Please design the tube that joins shoulder and elbow of a robot arm. We need 5,000 a year.

Each end goes over a spigot 104.56 mm across and 28 mm long, and stops on a collar 110 mm across. The collars are 395.2 mm apart, and the tube must not stand out beyond them. From each spigot a 3 mm pin stands out to 53.3 mm from the tube's axis, its centre 4 mm from the collar. Both pins lie at the same angle: they keep the arm's two joint axes parallel.

The tube sees up to 580 N m, in bending or in torsion, when a brake catches the moving arm. At 290 N m of bending it may add 1.5 mm of sag at the tool, 1030 mm beyond its middle. Cables pass inside. The air carries dust and coolant spray, and every gram loads the shoulder motor.

Sag governs, so I take the full 110 mm outside with a 3 mm wall. That gives 1.44 × 10⁶ mm⁴, and 290 N m bends the tube by 290,000 × 395 / (69,000 × 1.44 × 10⁶) = 1.15 mrad, or 1.2 mm at the tool.

A constant section suits an extrusion in 6063-T6, sawn to length and anodised against coolant. An extruded bore is not true enough for a bond, so each end is milled to 104.8 mm over 29 mm. That leaves 0.12 mm all round for adhesive. Torsion shears the bond by about 1.2 MPa.

The weakest free section is the 2.6 mm wall just past the spigot: 580,000 / 23,000 = 25 MPa.

A keyway at each end, 3.05 mm wide and 6 mm long, takes the pin. Its 0.05 mm of play allows about 0.05° of twist. It is 1.2 mm deep and leaves 1.4 mm of wall, backed by the spigot.

The model, in build123d:

```python
"""Upper tube. Each end has a milled seat for a spigot, and a keyway that sets the link's two axes parallel."""

import math
from dataclasses import dataclass
from build123d import *

UPPER_ARM = 612.7
SHOULDER_OFFSET = 176
WALL = 3
WEAR_COLLAR = 1
MOUTH_RELIEF = 0.5
LIP_RISE = 2.5
NECK_GAIN = 5
COLLAR_SHOULDER = 1.4
BEARING_WIDTH = 7
BEARING_SECTION = 6
PILOT = 2
CAM_STEP = 0.5
CARRIER = 5
CARRIER_LIP = 1.5
PLATE = 2
PILLAR = 18
SPACER = 10
PILLAR_ANGLES = (30, 150, 270)
BRIDGE_ANGLE = 208
OUTPUT_READER_ANGLE = 337
PIN_BOSS = 6
PIN_HEAD = 12
WHEEL_AT = 8.5
WHEEL = 1.2
LINING = 2
SHIM = 1
BRAKE_DISC = 1.5
SHAFT_FLAT = 0.8
RING_HUB = 8.5
RING_SHOULDER = 0.5
CABLE_TUBE_WALL = 2
GROMMET_BRIM = 1
LID_SKIRT = 1.35
CORD_ROOM = 1.15
TONGUE_TOP = LID_SKIRT + CORD_ROOM
TALL_POST, LONG_POST, REAR_POST, MIDDLE_POST, SHORT_POST = 55, 50, 45, 40, 35
UPPER_TUBE_R = 55
UPPER_TUBE_WALL = 3
SPIGOT = 28
TUBE_SEAT = 0.4
KEYWAY, KEYWAY_DEPTH, KEYWAY_LENGTH, KEYWAY_CORNER = 3.05, 1.2, 6, 0.75
SHOULDER_FLARE = 44
ELBOW_FLARE = 22


def tan(degrees):
    return math.tan(math.radians(degrees))


@dataclass(frozen=True)
class Wave:
    """A wave spring washer with its force at its working height, and how many lie nested."""

    inner: float
    outer: float
    strip: float
    height: float
    newtons: float
    count: int = 1

    @property
    def stack(self):
        return self.height + (self.count - 1) * self.strip


@dataclass(frozen=True)
class Connector:
    """A socket and its plug. Those of one board differ in size or in the place of their key rib, so that no lead fits another's socket."""

    name: str
    length: float
    width: float
    height: float
    key: float
    poles: str
    grams: float
    heavy: int = 0  # power pins


POWER = Connector("Power", 11, 16, 8, 3, "2 power and 2 data poles, 30 A", 2, 2)
MOTOR = Connector("Motor", 11, 16, 8, -3, "3 poles, 30 A", 2, 3)
MOTOR_ENCODER = Connector("Motor encoder", 6, 8, 4, 2, "4 poles, 1 A, code A", 0.3)
OUTPUT_ENCODER = Connector("Output encoder", 6, 8, 4, -2, "4 poles, 1 A, code B", 0.3)
BRAKE = Connector("Brake", 6, 8, 4, 0, "2 poles, 1 A, code C", 0.3)


@dataclass(frozen=True)
class Guide:
    """The sleeve that leads the bus from a drive board into the cable tube."""

    name: str
    seat_r: float  # the board's middle hole, which the plug passes
    tube_bore_r: float  # of the narrowest tube that it goes into
    tie_r: float  # the tie beside it, clear of the encoder ring's hub and with room to draw the plug

    @property
    def brim_r(self):
        return self.seat_r + 1.5


LARGE_GUIDE = Guide("Large lead guide", 9, 7.5, 15.5)


@dataclass(eq=False)
class Size:
    """One size of joint. Its origin is where the side port (+x) meets the axis; the lid is at +z, the output at -z."""

    number: int
    r: float  # barrel
    end: float  # from the origin to the output seam
    seam: float
    rim: float  # lid seat's height on the axis
    slope: float
    crown: float
    lid_edge: float
    post_r: float
    posts: dict  # the lid posts' angles, by their length
    gear: str  # catalogue size and series of the strain wave gear
    gear_r: float
    gear_height: float
    race_height: float
    spline_r: float
    pitch_r: float
    cam_height: float
    bolt_r: float
    output_r: float
    screw: int
    gear_screw: int
    output_screw: int
    z_output: float  # the gear's output face
    flange: float
    web: float
    shaft_r: float
    bore_r: float
    tube_r: float  # the cable tube under the output encoder's ring
    circlip: tuple  # DIN 471: thickness, groove radius
    preload: Wave  # of the shaft's bearings
    clutch: Wave
    stator_r: float
    stack: float
    overhang: float
    gap_r: float
    rotor_r: float
    slots: int
    poles: int
    ring_r: float
    pillar_r: float
    window: float
    wire: float  # of the motor's phases
    bus: Connector
    phases: Connector
    guide: Guide
    motor: tuple  # N m, rpm
    torque: tuple  # N m: the lesser of the motor's steady torque at 75% efficiency and the gear's largest average; the drive's limit, within the gear's repeated peak
    speed: float
    grams: dict
    carrier_angles: tuple = PILLAR_ANGLES  # the carrier's screws, the motor's leads and the output encoder's socket lie between the lid posts
    lead_angle: float = BRIDGE_ANGLE
    output_socket_angle: float = OUTPUT_READER_ANGLE

    def __post_init__(self):
        self.clamped = self.number > 2
        self.inner_r, self.board_r, self.run_r = self.r - WALL, self.r - 9, self.r - 6
        self.mouth_r, self.z_mouth = self.gear_r + MOUTH_RELIEF, WEAR_COLLAR - self.end
        self.peg_r, self.pin_r = (self.mouth_r + self.r) / 2, self.ring_r + PIN_HEAD / 2 + 3
        self.z_top = self.rim + self.r * tan(self.slope) + TONGUE_TOP + 1.5
        self.connectors = {"bore": self.bus, "port": self.bus, "motor": self.phases, "motor encoder": MOTOR_ENCODER, "output encoder": OUTPUT_ENCODER, "brake": BRAKE}
        self.crest_r = self.r - 13
        self.neck_r = self.crest_r - LIP_RISE
        self.throat_r = self.neck_r - WALL
        self.stout_r = self.throat_r - NECK_GAIN
        self.bearing_r, self.track_r, self.hub_r = self.shaft_r + BEARING_SECTION, self.shaft_r + 2.5, self.shaft_r + 1
        self.cam_r, self.carrier_r = self.track_r + CAM_STEP, self.inner_r - MOUTH_RELIEF
        self.tube_body_r = self.tube_r + RING_SHOULDER
        self.tube_bore_r = self.tube_body_r - CABLE_TUBE_WALL
        self.coil_r, self.post_angles = (self.stator_r + self.gap_r) / 2, sum(self.posts.values(), ())
        self.z_gear = self.z_output + self.gear_height
        self.z_race = self.z_gear - self.race_height
        self.z_pilot = self.z_output + PILOT
        self.z_front = self.z_pilot + self.preload.height
        self.z_cam = self.z_front + BEARING_WIDTH + 3
        self.z_web, self.z_tips = self.z_gear + self.web, self.z_race + self.gear_screw
        self.z_stack = self.z_web + 1 + self.overhang
        self.z_hub = self.z_stack - 3.5
        self.z_coils = self.z_stack + self.stack + self.overhang
        self.z_carrier = self.z_coils + 1.5
        self.z_deck = self.z_carrier + CARRIER
        self.z_rear = self.z_deck - CARRIER_LIP - BEARING_WIDTH
        self.z_pin = self.z_deck + PIN_BOSS
        self.z_wheel = self.z_deck + WHEEL_AT
        self.z_disc = self.z_wheel - LINING - BRAKE_DISC
        self.z_flats, self.flat_r = self.z_disc - 0.5, self.shaft_r - SHAFT_FLAT
        self.z_clip = self.z_wheel + WHEEL + self.clutch.stack + SHIM
        self.z_plate = self.z_deck + PILLAR + PLATE
        self.z_under = self.z_output - self.flange
        self.z_tube, self.z_anchor = self.z_under + 1, self.z_under - GROMMET_BRIM
        self.z_tube_end = self.z_plate + RING_HUB
        self.z_board = self.z_plate + SPACER


SIZE_4 = Size(
    number=4, r=75.5, end=81.5, seam=13, rim=53, slope=19.5, crown=89, lid_edge=12,
    post_r=63, posts={TALL_POST: (30, 330), LONG_POST: (90, 270), REAR_POST: (150, 210)},
    gear="32 high torque", gear_r=71, gear_height=48, race_height=28, spline_r=56, pitch_r=40.6, cam_height=14,
    bolt_r=66, output_r=47, screw=5, gear_screw=40, output_screw=16, z_output=-72, flange=8, web=5,
    shaft_r=15, bore_r=12, tube_r=11, circlip=(1.5, 14.3), preload=Wave(35, 41.6, 0.5, 2, 75), clutch=Wave(30.3, 42, 0.5, 1.5, 95, 3),
    stator_r=57.5, stack=25, overhang=6.5, gap_r=43.5, rotor_r=36, slots=24, poles=28,
    ring_r=30, pillar_r=52, window=20, wire=2.6, bus=POWER, phases=MOTOR, guide=LARGE_GUIDE,
    motor=(4.3, 2100), torque=(281, 333), speed=120,
    grams=dict(race=1130, spline=1380, flexspline=180, cam=410, stator=549, coils=370, rotor=367, bearing=26, ring=50),
    carrier_angles=(60, 180, 300), lead_angle=194, output_socket_angle=342,
)
SIZE_3 = Size(
    number=3, r=58.5, end=65, seam=13, rim=39.5, slope=22, crown=70, lid_edge=10,
    post_r=47, posts={MIDDLE_POST: (58, 302), SHORT_POST: (180,)},
    gear="25 high torque", gear_r=55, gear_height=41, race_height=24, spline_r=43, pitch_r=31.8, cam_height=11,
    bolt_r=50.5, output_r=35, screw=4, gear_screw=30, output_screw=12, z_output=-63, flange=6, web=6,
    shaft_r=12.5, bore_r=10, tube_r=9, circlip=(1.2, 11.95), preload=Wave(30.8, 36.6, 0.4, 1.8, 60), clutch=Wave(25.3, 35, 0.4, 1.2, 60, 3),
    stator_r=42.5, stack=18, overhang=5.5, gap_r=31.5, rotor_r=25.5, slots=18, poles=20,
    ring_r=24, pillar_r=41, window=18, wire=2.2, bus=POWER, phases=MOTOR, guide=LARGE_GUIDE,
    motor=(1.9, 3100), torque=(140, 157), speed=180,
    grams=dict(race=560, spline=700, flexspline=110, cam=195, stator=228, coils=160, rotor=151, bearing=22, ring=33),
)


@dataclass(frozen=True)
class Housing:
    """A housing: its size, the length and end radius of its side port, and the shoulder that boring leaves in a collar."""

    size: Size
    port: float
    port_r: float
    shoulder: float = COLLAR_SHOULDER

    @property
    def seam(self):
        return Pos(self.port, 0, 0) * Rot(0, 90, 0)


LARGE_HOUSING = Housing(SIZE_4, SHOULDER_OFFSET - SIZE_4.end - SIZE_4.seam, SIZE_4.r)
ELBOW_HOUSING = Housing(SIZE_3, 70, SIZE_3.r)
UPPER_TUBE = UPPER_ARM - LARGE_HOUSING.port - ELBOW_HOUSING.port - SHOULDER_FLARE - ELBOW_FLARE


def profile(*points, plane=Plane.XZ):
    """A closed outline through (r, z) points. A third number rounds that corner or, if negative, chamfers it."""
    with BuildSketch() as outline:
        Polygon(*[p[:2] for p in points], align=None)
        for r, z, size in (p for p in points if len(p) == 3):
            corner = outline.vertices().sort_by_distance((r, z, 0))[0]
            if size > 0:
                fillet(corner, size)
            else:
                chamfer(corner, -size)
    return plane * outline.face()


r = UPPER_TUBE_R
wall = UPPER_TUBE_WALL
length = UPPER_TUBE

seat = r - wall + TUBE_SEAT
with BuildPart() as tube:
    revolve(profile(
        (r, 0), (r, length), (seat, length, -0.4), (seat, length - SPIGOT - 1), (r - wall, length - SPIGOT - 1),
        (r - wall, SPIGOT + 1), (seat, SPIGOT + 1), (seat, 0, -0.4),
    ))
    with BuildSketch(Plane.XY, Plane.XY.offset(length - KEYWAY_LENGTH)):
        with Locations((seat, 0)):
            RectangleRounded(2 * KEYWAY_DEPTH, KEYWAY, KEYWAY_CORNER)
    extrude(amount=KEYWAY_LENGTH, mode=Mode.SUBTRACT)

result = tube.part
```
